The wrist joints of a collaborative arm are open at one end, where their electronics sit. Design the removable lid.

- The housing's rim is 78 mm outside and 70 mm inside, cut 20 degrees off square to the joint's axis. Call the point where that cut meets the axis zero.
- Three hex pillars with M3 threads stand on a 23 mm radius, 60, 180 and 300 degrees from the rim's highest side. Their tops are at 15.6 mm. They also carry the circuit board (64 mm across, its top at 0.6 mm) and must be spared hard side knocks.
- A foam ring, 2 mm thick, lies on the rim and seals when squeezed to 1.4 mm.
- Leads loop over the board, so the inside should be as roomy as possible up to 26 mm, where the lid ends.
- People may touch or bump it: no sharp edges, no proud screw heads.
- Light splashes; 150 a year.

A domed lid on a slanted rim, with deep screw pockets, would need a costly mould, and 150 a year do not pay for one. Printed in PA12 powder it costs no tooling, is tough, and can be dyed.

The dome is 2.5 mm thick and runs from the slanted rim up to a flat top, drawing in by 12 mm so that no edge round the top meets a hand. Three solid columns come down inside to the pillars. Each has a 7 mm pocket with 3 mm of floor, so the screw heads lie more than 5 mm below the surface. The columns' ends on the pillars set the foam's squeeze at 1.4 mm, however hard the screws are tightened.

Round the inside of the rim runs a lip, 1.5 mm thick, that reaches 2.9 mm into the housing. It has 0.7 mm of play all round, so that a hard sideways knock can bend the pillars by only about half a millimetre before the lip lands on the housing. A bead round the outside stands 0.8 mm proud of the housing.

Both are raised off the rim along the joint's axis, which keeps them centred on it. Raised square to the slanted rim by the foam's 1.4 mm, they would sit 0.48 mm (1.4 mm x sin 20°) off the axis, toward the rim's lowest side. There the lip would have only 0.2 mm of play, which a printed part can easily use up, so the lid might not go on. At the highest side it would have 1.2 mm, and a knock that way would bend the pillars by about 1 mm. The bead would stand 1.3 mm proud at the lowest side and 0.3 mm at the highest.

The bead, whose edges would otherwise be as keen as 70 degrees, and the two small ribs on the lid's long side are rounded by 0.5 mm. The mouths of the pockets are rounded by 0.4 mm, because only 0.5 mm of the flat top lies outside them.

The part in build123d (millimetres):

```python
"""Small cap. z runs along the joint's axis, and the brief's zero lies at z = 77; +x points to the rim's highest side."""

import math
from types import SimpleNamespace as Sizes
from build123d import *

WRIST_OFFSET = 99.7
GAP = 0.5
BIG = Sizes(name="Large", spigot=105, rim=91, collar=113, band=117, depth=11, at=5.5, screw=4, length=10, count=10)
WEE = Sizes(name="Small", spigot=69, rim=56, collar=74.4, band=77.4, depth=8.8, at=4.3, screw=3, length=8, count=8)
LARGE = Sizes(
    name="Large", coupling=BIG, r=59, wall=4.5, out=65, top=75, branch=72.5, branch_r=57.5, blend=7, rim=47, slant=17, crown=19,
    seal_d=112, seal_h=3, gear_size=25, gear_d=110, gear_z=(3, 8, 28), ring_d=85, cup_d=62, wave_z=(7, 19),
    outer_pcd=102, inner_pcd=77, screw=4, outer_count=12, inner_count=16, outer_screw=30, inner_screw=12, ledge_z=(32, 41), ledge_d=92,
    can_d=90, can_top=81, plate_d=87, plate_h=3, stator=(85, 52), stator_z=(39, 71), rotor_z=(42, 68),
    bearing="6805", bearing_size=(25, 28.8, 37, 7), shaft_bore=20, bush_d=21, shaft_d=28, hub_press=0.03, tube=(18, 1.5),
    solenoid=(14, 16, 14), pin_r=33, solenoid_ears=12, solenoid_screw=3, star_r=35.5, star_t=2, encoder_d=40,
    pillar_r=40, pillars=(25, 20), board_d=98, notch=(42, 28), lead_r=35, plug_r=41.5, out_r=39, power_d=4,
    grams=(700, 480, 150, 540, 130), motor_torque=1.6, gear_torque=140, peak=150, rated=115)
SMALL = Sizes(
    name="Small", coupling=WEE, r=39, wall=4, out=46, top=57, branch=WRIST_OFFSET - 46 - GAP, branch_r=38, blend=7, rim=31, slant=20, crown=12,
    seal_d=74, seal_h=2.5, gear_size=14, gear_d=70, gear_z=(2, 6, 18), ring_d=50, cup_d=35, wave_z=(5, 13),
    outer_pcd=64, inner_pcd=44, screw=3, outer_count=6, inner_count=8, outer_screw=20, inner_screw=10, ledge_z=(21, 28), ledge_d=56,
    can_d=55, can_top=56, plate_d=52, plate_h=2, stator=(50, 30), stator_z=(26, 48), rotor_z=(28, 46),
    bearing="6802", bearing_size=(15, 17.9, 24, 5), shaft_bore=11, bush_d=12, shaft_d=17.5, hub_press=0.022, tube=(10, 1),
    solenoid=(10, 12, 9), pin_r=18, solenoid_ears=9, solenoid_screw=2, star_r=19.3, star_t=1.5, encoder_d=26,
    pillar_r=23, pillars=(20, 15), board_d=64, notch=(24, 20), lead_r=20, plug_r=26, out_r=24, power_d=3,
    grams=(200, 130, 40, 150, 40), motor_torque=0.3, gear_torque=14, peak=28, rated=14)
for size in (LARGE, SMALL):
    size.front_bearing = size.gear_z[2] + 1
    size.rear_bearing = size.stator_z[1] + 2
    size.star_z = size.can_top + size.solenoid[2] + 1
    size.encoder_z = size.star_z + size.star_t + 1
    size.board_z = size.can_top + size.pillars[0]
    size.shaft_top = size.board_z - 2.5
    size.shaft_end = size.bearing_size[0] - 1
BOARD_T = 1.6
CAP_WALL = 2.5
CAP_FLOOR = 3
GASKET_GAP = 1.4
CAP_PLAY = 0.7
CAP_LIP = 1.5
PILLAR_START = 60
CAP_RIBS = (-6, 6)
CAP_EDGE, POCKET_EDGE = 0.5, 0.4  # radii where a hand may touch; only 0.5 of the flat top lies outside a pocket
CAP_ROWS = [(0, 0), (0.35, 0.06), (0.62, 0.15), (0.8, 0.27), (0.92, 0.47), (0.98, 0.72), (1, 1)]  # share of the height, share of the crown
CLEAR = {2: 2.4, 3: 3.4, 4: 4.5, 5: 5.5, 6: 6.6, 8: 9, 10: 10.5}
FLIP = Rot(180, 0, 0)
CUT = Mode.SUBTRACT
Z = Vector(0, 0, 1)


def sin(degrees):
    return math.sin(math.radians(degrees))


def cos(degrees):
    return math.cos(math.radians(degrees))


def tan(degrees):
    return math.tan(math.radians(degrees))


def outline(points, plane=Plane.XY, chamfers=False):
    """A face through points (u, v); a third number rounds that corner, or chamfers it."""
    edges, corners = [], []
    for k, point in enumerate(points):
        before, here, after = (Vector(*points[(k + i) % len(points)][:2]) for i in (-1, 0, 1))
        size = point[2] if len(point) > 2 else 0
        back, on = (before - here).normalized(), (after - here).normalized()
        half = back.get_angle(on) / 2
        leg = size if chamfers or not size else size / tan(half)
        corners.append((here + back * leg, here + on * leg))
        if size and chamfers:
            edges.append(Edge.make_line(*corners[-1]))
        elif size:
            edges.append(Edge.make_three_point_arc(corners[-1][0], here + (back + on).normalized() * (size / sin(half) - size), corners[-1][1]))
    edges += [Edge.make_line(a[1], b[0]) for a, b in zip(corners, corners[1:] + corners[:1]) if (a[1] - b[0]).length > 1e-6]
    face = Face(Wire(edges))
    return plane * (face if face.normal_at().Z > 0 else -face)


def half_section(points):
    """The half section (radius, z, chamfer) of a round piece."""
    return outline(points, Plane.XZ, chamfers=True)


def circle_of(count, pcd, z, start=0, down=False):
    """Places on a pitch circle; each looks up, or down."""
    return [Rot(0, 0, start + k * 360 / count) * Pos(pcd / 2, 0, z) * (FLIP if down else Pos()) for k in range(count)]


def sink(places, points):
    tool = Solid.revolve(half_section([(0, points[0][1]), *points, (0, points[-1][1])]), 360, Axis.Z)
    add([place * tool for place in places], mode=CUT)


def counterbore(places, d, head, head_depth, depth):
    sink(places, [(head / 2, 0), (head / 2, -head_depth), (CLEAR[d] / 2, -head_depth), (CLEAR[d] / 2, -depth)])


def rim_plane(m):
    return Plane((0, 0, m.out + m.rim), x_dir=(cos(m.slant), 0, sin(m.slant)), z_dir=(-sin(m.slant), 0, cos(m.slant)))


def pillar_places(m, z):
    return circle_of(3, 2 * m.pillar_r, z, PILLAR_START)


def pillar_top(m):
    return m.board_z + BOARD_T + m.pillars[1]


def dome(m, wall):
    """Sections from the slanted rim up to the flat top."""
    low, sections = m.out + m.rim + GASKET_GAP / cos(m.slant) - (0.5 if wall else 0), []
    for rise, drawn_in in CAP_ROWS:
        tilt, r = math.degrees(math.atan(tan(m.slant) * (1 - rise))), m.r - wall - m.crown * drawn_in
        plane = Plane((0, 0, low + rise * (m.out + m.top - wall - low)), x_dir=(cos(tilt), 0, sin(tilt)), z_dir=(-sin(tilt), 0, cos(tilt)))
        sections.append(Wire([Edge.make_ellipse(r / cos(tilt) + 0.01, r, plane)]))
    return Solid.make_loft(sections)


def rib(m, y):
    """Stands on the outside of the dome, with its outer edges rounded."""
    with BuildPart() as part:
        add(dome(m, -0.7) & Solid.make_box(7, 1.6, 22, Plane((-m.r - 3.5, y - 0.8, m.out + m.rim - m.r * tan(m.slant) + 4))))
        fillet(part.faces().sort_by(Axis.X)[0].edges(), CAP_EDGE)
    return part.part


m = SMALL

top, rim = m.out + m.top, rim_plane(m)
seat = Plane(rim.origin + Z * (GASKET_GAP / cos(m.slant)), x_dir=rim.x_dir, z_dir=rim.z_dir)  # raised along the axis, which keeps bead, seat and lip centred on it
with BuildPart() as part:
    with BuildSketch(seat):
        Ellipse((m.r + 0.8) / cos(m.slant), m.r + 0.8)
    extrude(amount=3.5, dir=Z)  # the bead round the rim, rounded before the dome joins it
    fillet([e for e in part.edges() if e.geom_type != GeomType.LINE], CAP_EDGE)
    add(dome(m, 0))
    for y in CAP_RIBS if m is SMALL else ():  # on its long side
        add(rib(m, y))
    add(dome(m, CAP_WALL), mode=CUT)
    lip = m.r - m.wall - CAP_PLAY
    for outside, height in ((m.r - 1, 2), (lip, -GASKET_GAP - 3)):  # the gasket's seat, and a lip that takes knocks off the pillars
        with BuildSketch(seat):
            Ellipse(outside / cos(m.slant), outside)
            Ellipse((lip - CAP_LIP) / cos(m.slant), lip - CAP_LIP, mode=CUT)
        extrude(amount=height, dir=Z)
    add([dome(m, 1) & (place * Solid.make_cylinder(5, 20)) for place in pillar_places(m, pillar_top(m))])
    counterbore(pillar_places(m, top), 3, 7, top - pillar_top(m) - CAP_FLOOR, 20)
    fillet(part.faces().sort_by(Axis.Z)[-1].edges().filter_by(GeomType.CIRCLE), POCKET_EDGE)  # the pockets' mouths

result = part.part
```
